In the robot's wrist, a hollow shaft carries a mitre gear on its front end. Please design the housing for that shaft's two bearings.

Distances run from the gears' apex back along the shaft.
- Bearings 6009 (45 x 75 x 16) lie at 54 to 70 and 94 to 110. The housing must take thrust both ways.
- A lip seal, 45 x 68 x 8, sits between them and keeps the gear's oil in front.
- The wrist body has a 98 mm bore from 108 to 183, then a 107 mm recess up to 188. In front of 108 lies an open oil room, 108 mm across.
- A reducer's flat face closes the recess at 188.

The gear pushes sideways with up to 670 N at about 40. A second shaft runs in bearings inside the hollow one, and its own gear pushes sideways with up to 1,170 N at about 24. No oil may pass outside the housing either. The arm carries this weight at full reach. 1,500 a year.

Both bearings sit at or ahead of the body's bore, so the housing is a sleeve that reaches 54 mm into the oil room. When both gears push the same way, they load the front bearing with (670 × 62 + 1,170 × 78) / 40 = 3,320 N. An 11.5 mm wall round the bearings carries that easily, so I take aluminium 6061-T6 to save weight at the end of the arm. It is turned from tube.

Outside, the sleeve is 97.96 mm for the 98 mm bore, with a chamfered nose. A 104 mm collar, 5 mm thick, fills the recess in depth, so the reducer's face traps it and no screws are needed. An O-ring groove at 172 closes the oil's way round the outside.

Inside, a 68 mm bore between the two 75 mm seats does two jobs. It holds the seal, and its ends are the shoulders that take thrust each way. Behind the rear bearing the bore opens to 82 mm, so that bearing goes in from the back.

The model, in build123d:

```python
"""Input sleeve."""

import math
from collections import namedtuple
from build123d import *

CUT = Mode.SUBTRACT
Seat = namedtuple("Seat", "plane d height inner chamfer", defaults=(0, 0))  # round; the plane is its floor
Pocket = namedtuple("Pocket", "plane length width radius height")  # oblong; the plane is its floor


def corners(length, width):
    return [(a * length / 2, b * width / 2) for a, b in ((1, 1), (-1, 1), (-1, -1), (1, -1))]


def land(radius, start, end):
    """A straight stretch of a turned profile."""
    return [(radius, start), (radius, end)]


def spots(holes, lift=0):
    """A place at the mouth of each hole."""
    return [holes.plane.location * Pos(x, y, lift) for x, y in holes.points]


FOREARM_LENGTH = 1100
PITCH = {3: 0.5, 4: 0.7, 5: 0.8, 6: 1, 8: 1.25, 10: 1.5, 12: 1.75, 16: 2, 20: 2.5}
SUNK_HEAD = 13.44  # ISO 10642 M6
PLAY = 0.04  # off the diameter of a part that slides into a bore
Bearing = namedtuple("Bearing", "bore outside width")
B6009 = Bearing(45, 75, 16)
CORD_DEPTH = 2.4
CORD_SLOT = 4


def cord_groove(radius, at):
    return [(radius, at - CORD_SLOT / 2), (radius - CORD_DEPTH, at - CORD_SLOT / 2), (radius - CORD_DEPTH, at + CORD_SLOT / 2), (radius, at + CORD_SLOT / 2)]


WRIST_BELT_SPAN = 216


def nest(bearing):
    """The radius of an H7 seat, into which an outer ring slides."""
    return bearing.outside / 2


Bevel = namedtuple("Bevel", "teeth face seat")
LARGE_BEVEL = Bevel(30, 14, 54)
CROSS_X = FOREARM_LENGTH - WRIST_BELT_SPAN
LARGE_HUB_CLIP = 110
SLEEVE_SEAL = Bearing(45, 68, 8)
A4_FACE = 696
SLEEVE_END, SLEEVE_COLLAR, SLEEVE_CORD = CROSS_X - A4_FACE, 5, 172
SLEEVE_PROFILE = [(nest(B6009), 54.5), (38, LARGE_BEVEL.seat), (46, LARGE_BEVEL.seat), (49 - PLAY / 2, 59), *cord_groove(49 - PLAY / 2, SLEEVE_CORD), (49 - PLAY / 2, SLEEVE_END - SLEEVE_COLLAR),
                  *land(52, SLEEVE_END - SLEEVE_COLLAR, SLEEVE_END), *land(41, SLEEVE_END, LARGE_HUB_CLIP + 4), *land(nest(B6009), LARGE_HUB_CLIP, LARGE_HUB_CLIP - B6009.width),
                  *land(SLEEVE_SEAL.outside / 2, LARGE_HUB_CLIP - B6009.width, LARGE_BEVEL.seat + B6009.width), (nest(B6009), LARGE_BEVEL.seat + B6009.width)]


def outline(points):
    """A flat face through corners (x, y) or (x, y, radius)."""
    flat, turns = [Vector(p[0], p[1]) for p in points], []
    for k, (corner, given) in enumerate(zip(flat, points)):
        if len(given) < 3:
            turns.append((corner,))
            continue
        back, on = (flat[k - 1] - corner).normalized(), (flat[(k + 1) % len(flat)] - corner).normalized()
        half = math.radians(back.get_angle(on)) / 2
        leg = given[2] / math.tan(half)
        turns.append((corner + back * leg, corner + (back + on).normalized() * given[2] * (1 / math.sin(half) - 1), corner + on * leg))
    edges = []
    for turn, following in zip(turns, turns[1:] + turns[:1]):
        if len(turn) == 3:
            edges.append(Edge.make_three_point_arc(*turn))
        if (following[0] - turn[-1]).length > 1e-6:
            edges.append(Edge.make_line(turn[-1], following[0]))
    return Face(Wire(edges))


def oblong(length, width, radius=0):
    return outline([(*p, radius) if radius else p for p in corners(length, width)])


def turned(profile, plane=Plane.XY, mode=Mode.ADD, start=0, arc=360):
    """Revolves a profile of (radius, height) about the plane's normal."""
    revolve(plane.location * Rot(0, 0, start) * Rot(90, 0, 0) * outline(profile), Axis(plane.origin, plane.z_dir), arc, mode=mode)


def drilling(holes):
    """The drill's diameter and its full depth."""
    if holes.kind == "tap":
        pitch = holes.pitch or PITCH[holes.d]
        return round(holes.d - pitch + 0.01, 1), holes.depth + 1.6 * pitch
    return (holes.d - (0.3 if holes.d <= 13 else 0.5), holes.depth + 1) if holes.kind == "ream" else (holes.d, holes.depth)


def flat_bottomed(holes):
    return holes.kind == "flat" or drilling(holes)[0] > 25


def cutter(feature):
    """The room that a machined feature takes out."""
    if isinstance(feature, Pocket):
        return [Solid.extrude(feature.plane * oblong(*feature[1:4]), feature.plane.z_dir * (feature.height + 0.5))]
    r = feature.d / 2
    if isinstance(feature, Seat):
        top, c = feature.height + 0.5, feature.chamfer
        profile, places = [(0, 0), (r, 0), *([(r, feature.height - c), (r + c + 0.5, top)] if c else [(r, top)]), (0, top)], [feature.plane.location]
    else:
        drill, depth = drilling(feature)
        core = [(drill / 2, -feature.depth), (drill / 2, -depth)] if depth > feature.depth else []
        mouth = [(SUNK_HEAD / 2 + 0.5, 0.5), (r, r - SUNK_HEAD / 2)] if feature.kind == "sink" else [(r, feature.above + 0.5)]
        profile = [(0, feature.above + 0.5), *mouth, (r, -feature.depth), *core, (0, -depth - 0.3 * drill * (not flat_bottomed(feature)))]
        places = spots(feature)
    shape = Solid.revolve(Plane.XZ * outline(profile), 360, Axis.Z)
    return [place * shape for place in places]


def machine(*features):
    add([room for feature in features for room in cutter(feature)], mode=CUT, clean=False)


def lathed(profile, *features):
    with BuildPart() as part:
        turned(profile)
        if features:
            machine(*features)
    return part.part


result = lathed(SLEEVE_PROFILE)
```
